Design the pivot pin for the eye of a gas spring on a robot arm. Both ends of the spring use it, so we need two a year.

Datum: the machined seat that the pin stands on. The seat has a 40 mm bore, 5.5 mm deep, with an M24 thread below it, inside a flat recess 72 mm across. The spring's eye has a bushed bore of 50 mm and is 40 mm wide, from 23 to 63 mm above the seat. Below 23 mm the eye must be kept clear of screw heads around the seat. A hardened washer, 60 mm across with a 25 mm hole, closes the outer end under the bolt's head.

The eye pulls sideways with 28 kN and swings slowly back and forth as the arm moves. The pin itself must not turn or work loose.

The pull acts 43 mm above the seat, so the pin must pass on 28 kN of shear and 1.2 kN m of bending. A bolt alone would bend, so each load gets its own surface.

A spigot of 39.98 mm, 5 mm long, takes the shear: 28,000 / 765 mm² = 37 MPa. A 70 mm collar takes the moment. An M24 of class 10.9, at about 240 kN, keeps it shut up to 240 kN × 11.6 mm = 2.8 kN m.

The collar rises to 22.5 mm and the journal ends at 63.5 mm, so the eye has 0.5 mm on each side and is never clamped. The journal is 49.94 mm in the 50 mm bore. At its root the bending stress is about 50 MPa.

Every surface is round about one axis, so the pin is turned from C45, with a 25 mm hole for the bolt, and blackened.

CAD program (FreeCAD, mm):

```python
"""Balancer pin."""

import math
import FreeCAD as App
import Part
from FreeCAD import Vector

CLEAR = {3: 3.4, 4: 4.5, 5: 5.5, 6: 6.6, 8: 9, 10: 11, 12: 13.5, 16: 17.5, 20: 22, 24: 25}
SLIP = 0.06  # comes off the journal, on which the eye swings; the spigot has PIN_PLAY
LEAD_IN = 0.5
EYE_W = 40
EYE_D = 50
EYE_GAP = 22
PIN_SPIGOT = 40
PIN_SPIGOT_L = 5
PIN_PLAY = 0.02
PIN_COLLAR = 70
PIN_FACE = 1


def turned(profile):
    """Revolves (radius, height) points about the Z axis. A third number chamfers that corner."""
    points = [Vector(r, 0, z) for r, z in chamfered(profile)]
    half = Part.Face(Part.makePolygon(points + points[:1]))
    return half.revolve(Vector(0, 0, 0), Vector(0, 0, 1), 360)


def chamfered(profile):
    points = []
    for k, (r, z, *size) in enumerate(profile):
        for other in (profile[k - 1], profile[(k + 1) % len(profile)]) if size else ():
            share = size[0] / math.hypot(other[0] - r, other[1] - z)
            points.append((r + (other[0] - r) * share, z + (other[1] - z) * share))
        points += [] if size else [(r, z)]
    return points


PIN_SHOULDER = PIN_FACE + EYE_GAP - 0.5
PIN_L = PIN_SHOULDER + EYE_W + 1
BALANCER_PIN = [(CLEAR[24] / 2, -PIN_SPIGOT_L), ((PIN_SPIGOT - PIN_PLAY) / 2, -PIN_SPIGOT_L, LEAD_IN), ((PIN_SPIGOT - PIN_PLAY) / 2, 0), (PIN_COLLAR / 2, 0, LEAD_IN), (PIN_COLLAR / 2, PIN_SHOULDER, 1),
                ((EYE_D - SLIP) / 2, PIN_SHOULDER), ((EYE_D - SLIP) / 2, PIN_L, 1), (CLEAR[24] / 2, PIN_L)]

pin = turned(BALANCER_PIN)

result = pin
Part.show(result)
```
